**Purpose:** carries the idler pulley of a belt-driven slide and sets the belt's tension.

**Datum:** the slide's floor, and the idler's axis, which stands upright on it. "Forward" is toward the motor.

- Idler: 23 mm flanges, 18 mm high over both, hub 19 mm long on a 5 mm pin, belt middle 12 mm above the floor.
- Two M4 jack screws come from behind, 5.5 mm either side of the centreline and 11 mm up. They pull backward, against a wall whose face is 24 mm behind the axis.
- A floor thread M4, 17.5 mm forward, locks the setting. Adjustment ±2 mm.
- Worst belt pull on the pin: 440 N forward.
- Room: 30 mm wide, 27 mm high. At the end of the stroke the belt clamp comes within 23.5 mm of the axis; its underside there is 5.2 mm above the floor, but only 2.9 mm on one side, from 10.4 mm off the centreline.

The slide type is used four times in a machine, 1,200 forks a year.

The pull of 440 N has to pass from the pin to two screws behind it, in a space 27 mm high. A C-shaped block does this with the idler between its arms. It is milled on its side from 6061-T6, then slotted from below.

The mouth is 19.3 mm for the 19 mm hub. The web starts 14 mm behind the axis and is 8 mm thick, which gives the M4 jacks two diameters of thread. Its face lies 2.5 mm behind the pulley flanges, but the mouth's 3.5 mm corner radii come within 0.5 mm of their edges. Each arm pulls its end of the web with 220 N, at most 12 mm from the screws: 2,640 N mm over 128 mm³ is 21 MPa.

The lower arm runs on as a toe, 24 mm forward and only 2.35 mm thick, so the belt clamp passes over it. Its slot, 8.5 x 4.5 mm, gives the lock screw the ±2 mm. The pin is a press fit in both arms, with a lead-in at the top.

CAD program (CadQuery, mm):

```python
"""Idler fork. The origin is on the idler's axis, 6 mm below the slide's floor; x points forward, z up."""

import cadquery as cq

CLEAR = {3: 3.4, 4: 4.5, 5: 5.5, 6: 6.6, 8: 9}  # ISO 273 medium
PIN_FIT = 0.02
FLOOR_T = 6
BELT_MID = 18
IDLER_PIN = 5
FORK_MOUTH = 19.3
FORK_W, FORK_WEB, FORK_TOP, FORK_TOE, FORK_LOCK, FORK_GAP = 20, (-22, -14), 30.5, 24, 17.5, 2
JACKS = [(-5.5, 17), (5.5, 17)]

low, high = BELT_MID - FORK_MOUTH / 2, BELT_MID + FORK_MOUTH / 2
back, web = FORK_WEB
radius = 3.5

fork = (
    cq.Workplane("XZ")
    .moveTo(back, FLOOR_T)
    .lineTo(FORK_TOE, FLOOR_T)
    .lineTo(FORK_TOE, low)
    .lineTo(web + radius, low)
    .tangentArcPoint((web, low + radius), relative=False)
    .lineTo(web, high - radius)
    .tangentArcPoint((web + radius, high), relative=False)
    .lineTo(6, high)
    .lineTo(7, high + 0.8)
    .lineTo(7, FORK_TOP)
    .lineTo(back, FORK_TOP)
    .close()
    .extrude(FORK_W / 2, both=True)
)
fork = (
    fork.faces(">Z")
    .workplane(origin=(0, 0, 0))
    .cskHole(IDLER_PIN - PIN_FIT, IDLER_PIN + 0.6, 90)  # lead-in
)
fork = (
    fork.faces(">Z")
    .workplane(origin=(FORK_LOCK, 0, 0))
    .slot2D(CLEAR[4] + 2 * FORK_GAP, CLEAR[4])
    .cutThruAll()
)
fork = (
    fork.faces("<X")
    .workplane(origin=(0, 0, 0))
    .pushPoints(JACKS)
    .hole(4, web - back)
)

result = fork
```
